Last wheel of a three-stage reduction in a toy robot's wheel drive. It turns the road wheel's axle.

- Driven by an acetal pinion of 10 teeth, module 0.5, 20°, shifted out by 0.3; centre distance 12 mm; reduction 3.8:1.
- Along the axle, from the gearbox's middle: the pinion's teeth are free from 7.7 to 12.5 mm, and the case wall stands at 15.5.
- Axle: steel, 3 mm, knurled over its last 5.5 mm, ending at 9.5. Gear and axle must turn as one, and the axle's end position must come out right without measuring.
- Torque 0.061 N m at most, both ways, at 150 rpm.
- Greased, indoors.
- 200,000 a year.

The ratio sets 38 teeth. I shift them in by 0.3 to match the pinion, which keeps the centre distance at 12 mm.

At 0.061 N m the teeth carry 0.061/0.0095 = 6.4 N. Shifted in and thinned for backlash, a tooth is 0.83 mm thick at the root and 1.05 mm high. With the whole load at the tip of one tooth, over a 4 mm face, that is 6 × 6.4 × 1.05/(4 × 0.83²) = 15 MPa at the root, still modest for PA6, which also runs well on an acetal pinion. The gear is injection moulded, with the gate at the hub so that the teeth run true. Both faces are cored to a 1.8 mm web, which keeps thick plastic from sinking and pulling the rim out of round.

A 6.4 mm hub runs on to 15.3 mm, just short of the case wall. Its bore is 2.92 mm, a press fit on the knurl, and blind: the axle is pressed in until it meets the floor at 9.5 mm, so no gauge is needed.

CAD program (build123d, mm):

```python
"""Axle gear."""

import math
from build123d import *

SLIGHT = 0.6
AXLE_D = 3
AXLE_FROM = 9.5
MODULE = 0.5
SHIFT = 0.3
BACKLASH = 0.12
AXLE_TEETH = 38
STAGES = [(1.3, 4), (4.7, 7.7), (8.3, 12.3)]
GEAR_TO = 15.3


def point(axis, a, b, h):
    """a and b across the axis, in the order x, y, z; h along it."""
    return Vector(*{"x": (h, a, b), "y": (a, h, b), "z": (a, b, h)}[axis])


def polar(r, angle, about=(0, 0)):
    return about[0] + r * math.cos(math.radians(angle)), about[1] + r * math.sin(math.radians(angle))


def traced(profile, place):
    """A closed outline through corners, each put in space by place; a list of three corners in it is an arc."""
    runs = [[place(*p) for p in (item if isinstance(item, list) else [item])] for item in profile]
    lines = [Edge.make_line(a[-1], b[0]) for a, b in zip(runs, runs[1:] + runs[:1]) if (a[-1] - b[0]).length > 1e-6]
    return Wire([Edge.make_three_point_arc(*run) for run in runs if len(run) == 3] + lines)


def turned(axis, at, profile):
    """A revolve of corners and arcs (radius, height)."""
    return Solid.revolve(Face(traced(profile, lambda r, h: point(axis, at[0] + r, at[1], h))), 360, Axis(point(axis, *at, 0), point(axis, 0, 0, 1)))


def peg(axis, at, d, start, end, draft=SLIGHT):
    """A drafted pin or hole: d at start, slimmer toward end; a negative draft lets it grow."""
    return turned(axis, at, [(0, start), (d / 2, start), (d / 2 - abs(end - start) * math.tan(math.radians(draft)), end), (0, end)])


def hole(axis, at, d, start, end, lead=0.3, draft=0):
    """A hole with a lead-in at start."""
    way, foot = math.copysign(1, end - start), d / 2 - abs(end - start) * math.tan(math.radians(draft))
    return turned(axis, at, [*([(0, start - way), (d / 2 + lead, start - way), (d / 2 + lead, start), (d / 2, start + way * lead)] if lead else [(0, start), (d / 2, start)]), (foot, end), (0, end)])


def gear(teeth, shift, start, end):
    """Involute teeth along z, the first one on +x. Pinions are shifted out and wheels in."""
    pitch, pressure = MODULE * teeth / 2, math.radians(20)
    base, root, tip = pitch * math.cos(pressure), pitch - MODULE * (1.25 - shift), pitch + MODULE * (0.85 + shift)
    involute = lambda r: math.tan(a := math.acos(min(base / r, 1))) - a
    half = lambda r: math.degrees((MODULE * (math.pi / 2 + 2 * shift * math.tan(pressure)) - BACKLASH / 2) / (2 * pitch) + involute(pitch) - involute(r))
    radii = (root, (max(root, base) + pitch) / 2 if shift > 0 else (root + tip) / 2, tip)
    flanks = [[Vector(*polar(r, 360 * k / teeth + side * half(r)), start) for r in radii[::-side]] for k in range(teeth) for side in (-1, 1)]
    edges = [e for flank, after in zip(flanks, flanks[1:] + flanks[:1]) for e in (Edge.make_three_point_arc(*flank), Edge.make_line(flank[-1], after[0]))]
    return Solid.extrude(Face(Wire(edges)), (0, 0, end - start))


def dished(teeth):
    """A last wheel, cored to a web from both faces."""
    low, high = STAGES[2]
    rim = MODULE * teeth / 2 - 2.4
    return gear(teeth, -SHIFT, low, high).cut(*(turned("z", (0, 0), [(3.2, a), (rim, a), (rim, b), (3.2, b)]) for a, b in ((low - 1, low + 1.1), (high - 1.1, high + 1))))


with BuildPart() as wheel:
    add(dished(AXLE_TEETH))
    add(peg("z", (0, 0), 6.4, STAGES[2][1], GEAR_TO, 0))
    add(hole("z", (0, 0), AXLE_D - 0.08, GEAR_TO, AXLE_FROM), mode=Mode.SUBTRACT)  # pressed on the axle's knurl, down to this floor

result = wheel.part
```
